An aluminium candy head is heated without contact by a fixed induction coil beneath it. Aluminium heats poorly that way, so we need a part on the head's underside that takes up the coil's field and passes the heat on.

Taking the head's underside as zero: the coil's top is 7 mm below, and the coil spans 74 to 110 mm in diameter. A hub flange 70 mm across projects down through the middle. The head is 110 mm across and has six M4 threads on a 46 mm radius; button heads are 2.2 mm high.

The coil delivers 1.2 kW. The part reaches 280 °C while the head is at 220 °C, turns at 5,000 rpm and gets wet when the head is rinsed. 1,200 a year.

The material must be magnetic, so that the coil heats it well, and must not rust in rinse water. Ferritic stainless 430 does both; the common 304 is hardly magnetic.

A flat ring is enough, laser-cut from 2 mm sheet and tumbled so that no burr holds it off the head. It spans 72 to 106 mm, which covers nearly all of the coil and clears the hub flange by 1 mm all round. The gap to the coil is 5 mm, or 2.8 mm under the screw heads.

The six holes are 4.5 mm for M4. That play is needed: heated from 20 °C, the aluminium grows about 0.22 mm at the screws' radius and the steel about 0.12 mm. The difference of 0.1 mm stays within the 0.25 mm at each screw, so the ring is not forced to buckle.

The part in FreeCAD (millimetres):

```python
"""Heat ring. Magnetic stainless: the coil under it heats it, and it heats the head."""

import math
import FreeCAD as App
import Part
from FreeCAD import Vector

HEAT_RING = (72, 106, 2)
HEAT_RING_SCREW_R = 46
CLEAR = {3: 3.4, 4: 4.5, 5: 5.5, 6: 6.6, 8: 9}


def polar(r, angle):
    return r * math.cos(math.radians(angle)), r * math.sin(math.radians(angle))


def circle_of(r, count, first=45):
    return [polar(r, first + 360 * k / count) for k in range(count)]


def holes(shape, spots, d, depth):
    """Holes from the XY plane into the metal behind it."""
    return shape.cut([Part.makeCylinder(d / 2, depth, Vector(x, y, -depth)) for x, y in spots])


def tube(inner, outer, low, high):
    base = Vector(0, 0, low)
    return Part.makeCylinder(outer / 2, high - low, base).cut(Part.makeCylinder(inner / 2, high - low, base))


bore, outside, t = HEAT_RING
ring = tube(bore, outside, -t, 0)
ring = holes(ring, circle_of(HEAT_RING_SCREW_R, 6), CLEAR[4], t)

result = ring
Part.show(result)
```
